This part closes the top of a robot's cart, whose welded frame measures 836.2 mm across and 876.2 mm front to back, within ±3 mm. M5 threads wait in all four sides at ±215 mm from the middle, 25.4 mm below the top. Front and back also have them at ±392.7 mm, 45 mm down, and the front's left corner has one more, 20 mm down, for a lamp's bracket. All are drilled from a jig after welding, so they keep their places when the frame's size varies. The robot's axis stands 20 mm behind the middle. From that axis, the skin must clear a Ø280 foot, a connector block 114 mm wide that reaches 150 mm to the left, a Ø75 cable sleeve 232 mm left and 120 mm back, and M5 screws at (−299, 133), (−197, 179) and (−117, 154). It carries no robot load and stands in a damp hall; 400 a year.

The frame's scatter decides the shape. A close-fitting tray would jam on a frame 3 mm too large, so the skin is a flat sheet with separate tabs that stand 2 mm clear of the frame. Shims fill whatever gap is left, and 7 mm holes let the M5 screws float.

It is 1.9 mm DC01, laser cut, with the tabs of each edge folded down in one stroke. Every side has two rounded tabs 100 mm wide; front and back add corner tabs 56 mm wide for the screws in the posts. Between tabs the sheet ends short of the bend.

The openings keep the same freedom: 4 mm round the foot, 3 mm round the cable sleeve, and Ø11 holes for the three screws. The sheet stays closed along the front and back edges. Two rows of five slots there, 110 by 6 mm, would neither vent nor drain: they would lie over the frame's 50.8 mm tubes, so the rails would close them from below, and the four outermost would open for 21 mm into the hollow posts, where water would stand and rust them from inside. Powder coating suits the damp hall.

The part in CadQuery (millimetres):

```python
"""Top skin."""

import math
import cadquery as cq

DECK = 1030  # top of the cart's frame
FOOT_D = 280
SOCKET_PAD = 150
SOCKET_WIDE = 110
CART_W = 840
CART_D = 880
CART_SHIFT = 20
SKIN = 1.9
TUBE = 50.8
POST_X = CART_W / 2 - SKIN - TUBE / 2
CABLE_HOLE = 70
CABLE_HOLE_AT = (-232, 120)
BRACKET_SCREW_Z = (1010, 985)
RAIL_SCREW_Z = DECK - TUBE / 2
TAB_AT = 215
TAB_WIDE = 100
TAB_DEEP = 56
CORNER_TAB = (56, 66, 14)
TAB_PLAY = 2
NOTCH_PLAY = 3
PANEL_HOLE = 7
HOOD_SIDE = 100
HOOD_NOSE = -315
HOOD_NOSE_R = 45
HOOD_CORNER_R = 55
HOOD_LUG = (24, 24, 3.04)
HOOD_LUGS = ((1, 14), (2, -16), (2, -100))
HOOD_CENTRES = cq.Vector(HOOD_NOSE, HOOD_NOSE_R - HOOD_SIDE), cq.Vector(*CABLE_HOLE_AT)
HOOD_FACES = (270, *[math.degrees(math.atan2(v.y, v.x) + side * math.acos(step / v.Length))
                     for v, step, side in ((HOOD_CENTRES[1] - HOOD_CENTRES[0], HOOD_NOSE_R - HOOD_CORNER_R, 1), (HOOD_CENTRES[1], HOOD_SIDE - HOOD_CORNER_R, -1))])
LUG_PLACES = [cq.Location((*CABLE_HOLE_AT, 0), (0, 0, 1), HOOD_FACES[wall]) * cq.Location((HOOD_CORNER_R + HOOD_LUG[0] / 2, along, 0)) for wall, along in HOOD_LUGS]
HOOD_SCREWS = [place.toTuple()[0][:2] for place in LUG_PLACES]
EDGES = [(90 * k, (CART_W if k % 2 else CART_D) / 2 + TAB_PLAY, k % 2 == 0) for k in range(4)]  # of the top skin, from the front round: turn, distance, whether it has corner tabs
CORNER_X, BEND_RELIEF = CART_W / 2 - 2 * SKIN - 2 - CORNER_TAB[0] / 2, 0.5


def make_deck():
    """The flat top, with its openings."""
    width, depth = [size + 2 * (TAB_PLAY - 2 * SKIN - BEND_RELIEF) for size in (CART_W, CART_D)]
    deck = cq.Workplane("XY").box(width, depth, SKIN, centered=(True, True, False)).edges("|Z").fillet(1)
    for turn, half, corners in EDGES:
        for x, wide in tab_spans(corners):
            lap = (
                cq.Workplane("XY", origin=(x, 2 * SKIN - half, 0))
                .box(wide, 2 * BEND_RELIEF, SKIN, centered=(True, False, False))
            )
            deck = deck.union(lap.rotate((0, 0, 0), (0, 0, 1), turn))

    robot = cq.Workplane("XY", origin=(0, CART_SHIFT, 0))
    socket = (
        cq.Sketch()
        .rect(SOCKET_PAD + 8 + 2 * NOTCH_PLAY, SOCKET_WIDE + 6 + 2 * NOTCH_PLAY)
        .vertices()
        .fillet(6)
    )
    return (
        deck
        .cut(robot.circle(FOOT_D / 2 + 1 + NOTCH_PLAY).extrude(SKIN))
        .cut(cq.Workplane("XY", origin=(-SOCKET_PAD / 2, CART_SHIFT, 0)).placeSketch(socket).extrude(SKIN))
        .cut(robot.pushPoints([CABLE_HOLE_AT]).circle(CABLE_HOLE / 2 + 2.5 + NOTCH_PLAY).extrude(SKIN))
        .cut(robot.pushPoints(HOOD_SCREWS).circle(2.5 + NOTCH_PLAY).extrude(SKIN))
    )


def tab_spans(corners):
    """Middle and width of each tab along an edge."""
    return [(side * x, wide) for side in (-1, 1) for x, wide in [(TAB_AT, TAB_WIDE)] + [(CORNER_X, CORNER_TAB[0])] * corners]


def tab_screws(k):
    """Along edge k, and the height. The lamp's bracket takes a second screw at its corner."""
    corners = [(side * POST_X, BRACKET_SCREW_Z[1]) for side in (-1, 1)] * EDGES[k][2] + [(-POST_X, BRACKET_SCREW_Z[0])] * (k == 0)
    return [(side * TAB_AT, RAIL_SCREW_Z) for side in (-1, 1)] + corners


def flat_tabs(k):
    """Edge k's tabs below their bend."""
    _, half, corners = EDGES[k]
    panel = cq.Workplane("XZ", origin=(0, SKIN - half, 0))
    r = TAB_WIDE / 2
    tabs = cq.Workplane("XY")
    for x in (-TAB_AT, TAB_AT):
        tabs = tabs.union(
            panel.moveTo(x - r, -SKIN)
            .lineTo(x - r, r - TAB_DEEP)
            .threePointArc((x, -TAB_DEEP), (x + r, r - TAB_DEEP))
            .lineTo(x + r, -SKIN)
            .close()
            .extrude(SKIN)
        )
    if corners:
        wide, deep, radius = CORNER_TAB
        for x in (-CORNER_X, CORNER_X):
            tabs = tabs.union(
                panel.center(x, -(deep + SKIN) / 2)
                .rect(wide, deep - SKIN)
                .extrude(SKIN)
                .edges("|Y and <Z")
                .fillet(radius)
            )
    screws = [(u, z - DECK) for u, z in tab_screws(k)]
    return tabs.cut(panel.pushPoints(screws).circle(PANEL_HOLE / 2).extrude(SKIN))


def bend(half, x, wide):
    """The quarter turn between the top and one tab of the front edge."""
    y, z = 2 * SKIN - half, -SKIN
    diagonal = math.sqrt(0.5)
    return (
        cq.Workplane("YZ", origin=(x - wide / 2, 0, 0))
        .moveTo(y, z + 2 * SKIN)
        .threePointArc((y - 2 * SKIN * diagonal, z + 2 * SKIN * diagonal), (y - 2 * SKIN, z))
        .lineTo(y - SKIN, z)
        .threePointArc((y - SKIN * diagonal, z + SKIN * diagonal), (y, z + SKIN))
        .close()
        .extrude(wide)
    )


def make_top_skin():
    """The origin is the middle of the frame's top, with the front toward -y and the robot's axis at y = 20. The skin's tabs fold down clear of the rails and the posts, and are screwed to them through shims."""
    deck = make_deck()
    for k, (turn, half, corners) in enumerate(EDGES):
        tabs = flat_tabs(k)
        for x, wide in tab_spans(corners):
            tabs = tabs.union(bend(half, x, wide))
        deck = deck.union(tabs.rotate((0, 0, 0), (0, 0, 1), turn))
    return deck


result = make_top_skin()
```
